- One half of a two-part grip that holds a 25 mm carbon tube between two flat plates on a multirotor aircraft. At most stations two identical halves face each other.
- Datum: the tube's axis. The plates' inner faces lie 18 mm above and below it.
- Two M3 screws run from plate to plate, 16.5 mm to each side of the axis.
- At some stations a 4 x 35 mm dowel runs square through the tube and both halves, on the axis between the screws.
- Worst load: a hard landing twists the tube by 32 N m, shared by two grips.
- Neighbouring grips can stand 15 mm apart along the tube, centre to centre. The narrowest plate is 43 mm wide across it.
- Outdoors, dry, 0 to 35 °C.
- 720 halves a year.

The grip must squeeze a thin carbon tube without cutting it, so I choose PA6, milled from plate. The half is 8 mm long on the tube, which leaves 7 mm between neighbours, and 42 mm wide. It stops 0.2 mm short of the axis. Two halves therefore leave a 0.4 mm gap, and the screws load the tube before the halves can meet.

The 3.4 mm screw holes leave 2.3 mm of nylon beside the bore. Over the tube the crown is 5.5 mm thick, and the dowel bears in 5 mm of it. Half the landing twist gives 16 N m / 30 mm = 530 N at each dowel end, or 27 MPa on 4 x 5 mm. The dowel is shorter than the space between the plates, so they shut it in. Every half has the dowel hole, so one piece serves with or without a dowel. All holes and the outline are cut from the flat side, and the half bore on end.

The part in CadQuery (millimetres):

```python
"""Tube clamp."""

import cadquery as cq

TUBE_D = 25
CLAMP_H = 18  # from a tube's axis to the plate
CLAMP_GAP = 0.2  # each half stops short of the axis, so that the screws squeeze the tube
CLAMP_W, CLAMP_T, CLAMP_CORNER = 42, 8, 2
CLAMP_SCREW = 16.5  # from the tube's axis
CROSS_PIN_D = 4
M3_CLEAR = 3.4


def clamp_screws(radius):
    """The two screws of a clamp at this distance along a tube."""
    return [(radius, side * CLAMP_SCREW) for side in (-1, 1)]


def clamp_half(width, thickness, corner, screws=clamp_screws(0)):
    """Half of a tube clamp; the tube runs along x."""
    tube = cq.Workplane("YZ").circle(TUBE_D / 2).extrude(thickness, both=True)
    return (
        cq.Workplane("XY", origin=(0, 0, CLAMP_GAP))
        .rect(thickness, width)
        .extrude(CLAMP_H - CLAMP_GAP)
        .edges("|Z")
        .fillet(corner)
        .faces(">Z")
        .workplane(origin=(0, 0, CLAMP_H))
        .pushPoints(screws)
        .hole(M3_CLEAR)
        .cut(tube)
    )


half = (
    clamp_half(CLAMP_W, CLAMP_T, CLAMP_CORNER)
    .faces(">Z")
    .workplane(origin=(0, 0, CLAMP_H))
    .hole(CROSS_PIN_D)
)

result = half
```
